With a gloved finger the user swings this lever to clamp a disposable blade in its bed. It sits on an 8 mm eccentric shaft that stands 11 mm out of the bed's side, and a 2.5 mm spring pin crosses that shaft 6 mm out, square to the lever's length. In the clamped position the lever rests on a 3 mm stop pin whose centre lies 10 mm along the lever from the shaft's axis and 5.5 mm to one side. From there it must swing about 95°, until it meets a corner 19 mm from the axis. The push is up to 14 N, some 34 mm out, at -30 °C and with ethanol wiping. 400 are required annually.

The stop pin fixes the arm's width: 5.5 - 1.5 = 4 mm from the axis to its side, so the arm is 8 mm wide. It reaches 40 mm from the axis, which puts a gloved finger comfortably at 34 mm.

I mill it from 10 mm thick 6061-T6. That thickness fits the 11 mm of shaft and leaves 1 mm clear of the bed. At the hub the arm sees 14 x 26.5 / (10 x 8² / 6) = 3.5 MPa, so aluminium is ample, and anodising stands the ethanol.

The hub is 15 mm across around the 8 mm bore. A 2.5 mm cross hole at mid-thickness takes the spring pin, which turns the shaft without relying on friction; at 476 N mm it carries about 60 N on each side.

Fillets of 3.5 mm join hub and arm. They end 8 mm from the axis, so the stop pin still meets the straight side of the arm.

The part in CadQuery (millimetres):

```python
"""Blade lever."""

import cadquery as cq

HUB_PIN = 2.5

lever = (
    cq.Workplane("XY")
    .circle(7.5)
    .extrude(10)
    .union(cq.Workplane("XY", origin=(18, 0, 0)).slot2D(36 + 8, 8).extrude(10))
)
lever = (
    lever.edges("|Z")
    .edges(cq.selectors.BoxSelector((5, -5, -1), (7, 5, 11)))
    .fillet(3.5)
)
lever = lever.faces(">Z").workplane(origin=(0, 0, 0)).hole(8)
lever = lever.cut(
    cq.Workplane("XZ", origin=(0, 7.5, 5)).circle(HUB_PIN / 2).extrude(15)
)

result = lever
```
